- Job: carries one long edge of the loose chip screen over the coolant sump of a band saw.
- Datum: the sump's front left inside corner, at the level of the screen's underside.
- The sump is 274 mm wide (left to right) and 688 mm long (front to back), between upright walls of 6 mm welded steel plate.
- The screen is a flat sheet, 270 x 684 mm and 2 mm thick, about 2.7 kg. It must lie level and lift out by hand.
- The screen's slots begin 38 mm from the left and right walls and must stay open.
- The four wall corners are welded from top to bottom.
- Load: the screen and the wet chips on it.
- Always wet with coolant emulsion. The welded sump is painted as a whole.
- One at each long wall: 400 a year.

A plain strip does this job: 20 mm wide, 6 mm thick and 660 mm long, laser-cut from S235 so that it welds to the wall and takes the same paint.

The screen has 2 mm of play at each side when centred. A 20 mm ledge therefore holds 18 mm of its edge, and still 16 mm when the screen is pushed fully across. The ledge ends 18 mm before the first slots, so it blocks none of them.

The strip is 28 mm shorter than the sump. That leaves 14 mm free at each end, clear of the corner welds, and the ledge needs no notches. It has no holes or bends, and the same piece fits both walls.

The part in CadQuery (millimetres):

```python
"""Screen ledge, at the left wall. Y = 0 is the front wall's outside face, 6 mm in front of the datum; X and Z start at the datum."""

import cadquery as cq

BASE_W = 700
WALL = 6
LEDGE_W = 20

result = (
    cq.Workplane("XY", origin=(0, 20, -WALL))
    .box(LEDGE_W, BASE_W - 40, WALL, centered=False)
)
```
